An armature slides inside a steel tube and needs a bearing that also keeps it from touching the iron, where it would stick magnetically. Every tenth of a millimetre between the two weakens the magnet.

The tube's bore is 17.00. The armature is 16.68 across and 26 long. From the pole face as datum, its near end moves between 0.3 and 3.5 mm. The tube is closed at 31.0 mm. The bore has two brazed joints along it, ground flush.

It works in mineral oil from -20 to 80 °C at up to 210 bar, equal on both sides. It must go in from the open end of the tube, before the armature. Yearly need: 60,000.

There is 0.16 mm a side between armature and bore. I fill 0.13 of it with PTFE foil and leave 0.03 mm of play. A bronze bush would need a far thicker wall, and the magnet would pay for it.

The foil is cut flat and curled to the bore's 17 mm. The pole face and the closure keep it from wandering. It is 30.5 long, which covers the armature at both ends of travel and leaves 0.5 mm to the closure.

The slit is 4°, or 0.6 mm. PTFE grows by roughly 0.12 mm per metre and degree, so the 53 mm girth gains about 0.4 mm between 20 and 80 °C. The slit takes that up; a closed sleeve would buckle inward onto the armature.

CAD program (OpenSCAD, mm):

```openscad
// Liner. The armature's bearing: a slit PTFE foil, which keeps it centred and off the iron.

$fn = 96;

STROKE = 3;
FREE_PLAY = 0.2;
TUBE_BORE = 17;
POLE_FACE = 23.5;
SHIM_T = 0.3;
TRAVEL = STROKE + FREE_PLAY;
LINER_T = 0.13;
LINER_SLIT = 4;  // the slit in degrees
ARMATURE_L = 26;
ARMATURE_AT = POLE_FACE + SHIM_T + TRAVEL;
HEAD_T = 1.5;
BUSH_AT = ARMATURE_AT + ARMATURE_L + HEAD_T;
LINER_L = BUSH_AT - POLE_FACE - 0.5;

module liner() {
    rotate_extrude(angle = 360 - LINER_SLIT)
        translate([TUBE_BORE / 2 - LINER_T, 0])
            square([LINER_T, LINER_L]);
}

liner();
```
